- Carries one pole's current from the moving contacts to the plug-in contact at the back of a draw-out breaker: 2000 A continuously, 50 kA for 1 s.
- Origin on the pole's centre line; y in mm back from the breaker's front, x sideways.
- Front: the flexible braids end in a copper foot, whose flat back lies at y 222. Its two M6 screws, at x ±11, reach 13.5 further back.
- Below: a housing shelf with two vertical M6 bolts at x ±20, y 230.
- From y 246 to 278 it passes a current transformer, window 61.3 × 20.0 at its narrowest.
- Rear: sprung fingers above and below touch at y 307.5 and close on 19.05. Their row is 52.6 wide. The steel web of their cage crosses behind the bar at y 322.7, and a fixed terminal starts at y 332. Racking in pushes the bar under them with about 400 N.
- Indoors up to 40 °C. 6000 a year.

The transformer's window and the finger spacing both suit standard busbar of 60.3 × 19.05 mm. The bar is a 94 mm length of it, sawn, faced and drilled. ETP copper conducts best for its price, and silver plating keeps both joints low in resistance.

- **Section:** 1149 mm² carries 2000 A at 1.7 A/mm². Beside the bolts and threads 841 mm² remain, or 2.4 A/mm².
- **Front end:** two M6 threads, 16 mm deep, hold the braids' foot flat on the end face. They pass the vertical 6.6 mm holes with 2.7 mm of copper between.
- **Middle:** it stays plain, so the transformer slides over with about 0.5 mm all round.
- **Rear end:** the bar reaches y 316, 8.5 mm past the line where the fingers touch and 6.7 mm short of the web of their cage. Its upper and lower edges are chamfered at 30°, 1.75 mm high, to start lifting the fingers as it enters.

The model, in build123d:

```python
"""Lower bar."""

import math
from build123d import *

def polar(radius, angle, centre=(0, 0)):
    return centre[0] + radius * math.cos(math.radians(angle)), centre[1] + radius * math.sin(math.radians(angle))


SIDES = (-1, 1)
BAR_W, BAR_T = 60.325, 19.05
BAR_TIP = 316
BAR_LEAD = polar(3.5, 30)
LOWER_FRONT = 222
LOWER_BOLT_Y = 230
BAR_BOLT_X = 20
FOOT_SCREW_X = 11
COARSE = {3: 0.5, 4: 0.7, 5: 0.8, 6: 1, 8: 1.25, 12: 1.75}


def outline(*corners):
    """A polygon; a third number rounds that corner."""
    with BuildSketch() as flat:
        Polygon(*[c[:2] for c in corners], align=None)
        for radius in sorted({c[2] for c in corners if c[2:] and c[2]}):
            fillet([v for v in flat.vertices() if any(c[2:] == (radius,) and math.dist(c[:2], (v.X, v.Y)) < 1e-5 for c in corners)], radius)
    return flat.sketch


def discs(across, *centres):
    with BuildSketch() as flat:
        with Locations(*centres or [(0, 0)]):
            Circle(across / 2)
    return flat.sketch


def pad(axis, start, end, *sketches, draft=0, mode=Mode.ADD):
    """Extrudes sketches along an axis. They are drawn in (y, z) for X, (x, z) for Y and (x, y) for Z, and draft narrows them toward the end."""
    plane = {"X": Plane.YZ.offset(start), "Y": Plane.XZ.offset(-start), "Z": Plane.XY.offset(start)}[axis]
    way = Vector(*[(end - start) * (a == axis) for a in "XYZ"])
    faces = [plane * face for sketch in sketches for face in sketch.faces()]
    extrude([f if f.normal_at().dot(way) > 0 else -f for f in faces], amount=way.length, taper=draft, mode=mode)


def cut(axis, start, end, *sketches, draft=0):
    pad(axis, start, end, *sketches, draft=draft, mode=Mode.SUBTRACT)


def core_of(size):
    return round(size - COARSE[size] + 0.001, 1)


def blind_threads(axis, start, end, size, *centres):
    """Tapped holes, drilled two pitches deeper at the core size."""
    cut(axis, start, end + math.copysign(2 * COARSE[size], end - start), discs(core_of(size), *centres))
    cut(axis, start, end, discs(size, *centres))


def copper_bar(front, back, nose):
    """A length of bar 60 x 19 along Y, with a lead-in for the bridge contact at one end."""
    end, tip = (back, front) if nose < 0 else (front, back)
    half, root = BAR_T / 2, tip - BAR_LEAD[0] * nose
    pad("X", -BAR_W / 2, BAR_W / 2, outline((end, -half), (root, -half), (tip, BAR_LEAD[1] - half), (tip, half - BAR_LEAD[1]), (root, half), (end, half)))


with BuildPart() as bar:
    copper_bar(LOWER_FRONT, BAR_TIP, 1)
    cut("Z", -10, 10, discs(6.6, *[(s * BAR_BOLT_X, LOWER_BOLT_Y) for s in SIDES]))
    blind_threads("Y", LOWER_FRONT, LOWER_FRONT + 16, 6, *[(s * FOOT_SCREW_X, 0) for s in SIDES])

result = bar.part
```
